A servo motor turns a robot on its base through this gear.

- Datum: the motor's mounting face. The shaft is 22 across, with a shoulder at 7 and its end at 45. It has a 6 x 6 x 22 key and an M8 thread in its end.
- The driven wheel has 84 straight teeth of module 2, pressure angle 20°. Its axis is 107 away, and its teeth lie from 31 to 45.
- The gear is fitted to the motor first, then goes in through a bore of 58.
- Peak torque 16 N m, reversing; up to 4,000 rpm.
- It runs in grease that it shares with the reducer, so wear debris does harm.
- 300 a year. It must come off the shaft again for service.

The centre distance settles the teeth: 107 is half of 2 × (84 + 23), so the gear has 23. Its tip is 50 across and passes the 58 bore with 4 to spare all round.

At 16 N m the tooth force is 16,000 / 23 = 696 N. Over 14 of shared width that presses the flanks together at about 560 MPa, near the limit of soft steel and with debris to follow. So I use 16MnCr5: turned, broached, hobbed and case-hardened, with the bore ground afterwards.

The teeth run from 30 to 46, 1 past the wheel at each side, so small axial errors lose no width. A hub of 38 reaches back to the shaft's shoulder and sets the position.

The gear ends 1 beyond the shaft, so a washer under the end screw clamps the gear and not the shaft. The keyway runs right through, so it can be broached in one pass.

The part in build123d (millimetres):

```python
"""J1 input gear."""

import math
from collections import namedtuple
from build123d import *

LEAD = 0.5  # lead-in chamfer


def polar(radius, angle):
    return radius * math.cos(math.radians(angle)), radius * math.sin(math.radians(angle))


def rectangle(u0, u1, v0, v1, radius=0):
    return [(u0, v0, radius), (u1, v0, radius), (u1, v1, radius), (u0, v1, radius)]


Motor = namedtuple("Motor", "name grams side body length pilot spigot circle screw flange shaft shoulder reach key end_screw sockets")
SERVO_130 = Motor("AC servo motor 130 flange, 220 V 1.2 kW, 5.7 N m, 16 N m peak, 2000 rpm rated, 5000 rpm at most, 24 V brake, 17-bit absolute encoder, with shaft oil seal", 7000, 130, 112, 160, 110, 5, 145, 8, 12, 22, 7, 45, (6, 6, 22), 8, (((80, 0, -47), "+x", 23), ((66, 0, -138), "+x", 17)))
KEY_DEPTH = {3: 1.8, 5: 3, 6: 3.5, 8: 4}  # DIN 6885, in the shaft
Mesh = namedtuple("Mesh", "module pinion wheel start width")  # start: of the wheel's teeth, from the reducer's output face, which lies 138 from the motor's mounting face
J1_MESH = Mesh(2, 23, 84, 93, 14)
BACKLASH = 0.06  # of a module, off each tooth
BED = Location()


def outline(corners):
    """A sketch through corners (u, v), rounded where a third number gives a radius."""
    with BuildSketch() as sketch:
        Polygon(*[c[:2] for c in corners], align=None)
        for u, v, *radius in corners:
            if any(radius):
                fillet(sketch.vertices().sort_by_distance((u, v, 0))[0], radius[0])
    return sketch.sketch


def discs(diameter, spots=((0, 0),)):
    with BuildSketch() as sketch:
        with Locations(*spots):
            Circle(diameter / 2)
    return sketch.sketch


def prism(shape, z0, z1, seat=BED, mode=Mode.ADD):
    """Extrudes a sketch on a seat from z0 to z1, in the piece that is being built."""
    extrude(seat * Pos(0, 0, z0) * shape, amount=z1 - z0, dir=Plane(seat).z_dir, mode=mode)


def cut(shape, z0, z1, seat=BED):
    prism(shape, z0, z1, seat, Mode.SUBTRACT)


def chamfered(profile):
    """The corners (r, z) of a turned profile, where a third number breaks the corner by so much."""
    points = []
    for before, (r, z, *size), after in zip(profile[-1:] + profile, profile, profile[1:] + profile[:1]):
        for other in (before, after) if size else ():
            share = size[0] / math.dist(other[:2], (r, z))
            points.append((r + (other[0] - r) * share, z + (other[1] - z) * share))
        points += [] if size else [(r, z)]
    return points


def spun(profile, seat=BED, mode=Mode.ADD):
    """Revolves corners (r, z, radius) about the seat's z, in the piece that is being built."""
    revolve(seat * (Plane.XZ * outline(profile)), Axis(seat.position, Plane(seat).z_dir), mode=mode)


def turned(profile, seat=BED, mode=Mode.ADD):
    spun(chamfered(profile), seat, mode)


def tooth_gaps(module, teeth):
    """The gaps between involute teeth of 20 degrees; a tooth stands on +x."""
    pitch, pressure = module * teeth / 2, math.radians(20)
    base, past, root = pitch * math.cos(pressure), pitch + 1.1 * module, pitch - 1.25 * module
    foot = max(base, root)

    def flank(radius, side):
        roll = math.acos(base / max(radius, base))
        half = (math.pi / 2 + BACKLASH) / teeth - math.tan(pressure) + pressure + math.tan(roll) - roll
        return polar(radius, side * math.degrees(half))

    with BuildSketch() as gap:
        with BuildLine():
            for side in (-1, 1):
                ThreePointArc(*[flank(radius, side) for radius in (foot, (foot + past) / 2, past)])
                if foot > root:
                    Line(flank(root, side), flank(foot, side))
            for radius in (root, past):
                ThreePointArc(flank(radius, -1), (radius, 0), flank(radius, 1))
        make_face()
    with BuildSketch() as sketch:
        with PolarLocations(0, teeth, start_angle=180 / teeth):
            add(gap.sketch)
    return sketch.sketch


def keyway(shaft, key):
    """DIN 6885 keyway in a hub: its width, and how far it reaches from the axis."""
    return key[0], shaft / 2 - KEY_DEPTH[key[0]] + key[1] + 0.3


def wheel_blank(module, teeth, shaft, start, hub, face, end):
    """A gear with a through bore, along its shaft: the hub from start, the teeth from face to end."""
    tip = module * (teeth + 2) / 2
    return [(shaft / 2, start, LEAD), (hub / 2, start, LEAD), (hub / 2, face), (tip, face, LEAD), (tip, end, LEAD), (shaft / 2, end, LEAD)]


J1_GEAR = wheel_blank(J1_MESH.module, J1_MESH.pinion, SERVO_130.shaft, SERVO_130.shoulder, 38, 30, SERVO_130.reach + 1)
HOB_ROOM = 12
CHIP_ROOM = (3.5, 3.15)  # depth and width of the broach's run-out groove in a blind bore; this gear has none
blank = J1_GEAR
module = J1_MESH.module
teeth = J1_MESH.pinion
face = J1_GEAR[3][1]
shaft = SERVO_130.shaft
key = SERVO_130.key
blind = 0

end = max(corner[1] for corner in blank)
width, reach = keyway(shaft, key)
with BuildPart() as wheel:
    turned(blank)
    cut(tooth_gaps(module, teeth), face, end)
    cut(outline(rectangle(0, reach, -width / 2, width / 2)), 0, blind or end)
    if blind:
        cut(discs(shaft + 2 * CHIP_ROOM[0]), blind - CHIP_ROOM[1], blind)
        spun(rectangle(module * (teeth - 3) / 2, shaft, face - HOB_ROOM, face), mode=Mode.SUBTRACT)

result = wheel.part
```
